- A level vacuum duct that leads gas sideways from a chamber's main valve to a cryopump.
- Datum: x along the duct's axis, 0 abreast of the chamber's upright axis, which stands 200 in front of the duct's.
- These enter it: from above at x −75, a riser 154 across; from below at x 121, the pump's neck, 154 across; from below at x −75, the valve's gland, 54 across; from the rear, a gas boss of 25 at x 50 and a tube of 38.1 at x 190.
- The riser's bore is 150, and the duct mustn't be tighter.
- Both ends are closed by plates that add 5 each. On the left a flange of another line begins at x −177.
- Loads: 1 bar from outside; the valve's cylinder pushes the gland up with 4.7 kN; the pump weighs 20.5 kg.
- High vacuum inside. 20 a year.

The two 154 mm branches set the diameter. In a 168 tube their openings would leave 7 mm of width on each side. I take 203.2 tube, which leaves 24. Its bore of 193.6 has 29,400 mm² against the riser's 17,700, so there is room for the gas to pass the gland.

With 4.8 of wall, the air's pressure gives only 0.1 × 101.6 / 4.8 = 2.1 MPa. The gland's 4.7 kN shears the wall round it with 4700 / (π × 54 × 4.8) = 6 MPa. Bending loads it far more: taken as a flat plate round a stiff hub of 54, clamped at the end plate's distance of 87 from the gland's axis, the wall sees 0.76 × 4700 / 4.8² = 155 MPa. That is under 304L's yield of 170, and the wall's curve lowers it further.

The two large openings are 42 apart along the axis. On the left the tube runs 10 past the riser's opening, for the weld. With its end plate it stops at x −167, 10 short of the neighbouring flange.

304L tube is sawn to 394 and the openings are bored 0.2 to 0.3 over their branches, a close fit for welding. The welded drum is then electropolished, since its inside faces high vacuum.

The model, in OpenSCAD:

```openscad
// Valve drum.
// Lies along x; x = 0 is abreast of the chamber's axis, which stands 200 in front.

$fn = 192;

PIPE_D = 38.1;
PUMP_PORT = [-75, 200];
RISER_D = 154;
DRUM_D = 203.2;
DRUM_WALL = 4.8;
DRUM_X = [-162, 232];
DRUM_PORT_X = 190;
PURGE_X = 50;
CRYO_X = 121;

DRUM_BORE = DRUM_D - 2 * DRUM_WALL;
PURGE_BOSS_D = 25;
GLAND_D = 54;

eps = 0.1;

module tube(d, bore, start, end) {
    translate([start, 0, 0])
        rotate([0, 90, 0])
            difference() {
                cylinder(d = d, h = end - start);
                translate([0, 0, -eps])
                    cylinder(d = bore, h = end - start + 2 * eps);
            }
}

// Drills one wall at x, from the drum's axis outwards; turn = 0 drills up.
module drill(d, x, turn = 0) {
    translate([x, 0, 0])
        rotate([turn, 0, 0])
            cylinder(d = d, h = DRUM_D);
}

module valve_drum() {
    difference() {
        tube(DRUM_D, DRUM_BORE, DRUM_X[0], DRUM_X[1]);
        drill(RISER_D + 0.3, PUMP_PORT[0]);
        drill(RISER_D + 0.3, CRYO_X, 180);
        drill(GLAND_D + 0.2, PUMP_PORT[0], 180);
        drill(PIPE_D + 0.2, DRUM_PORT_X, -90);
        drill(PURGE_BOSS_D + 0.2, PURGE_X, -90);
    }
}

valve_drum();
```
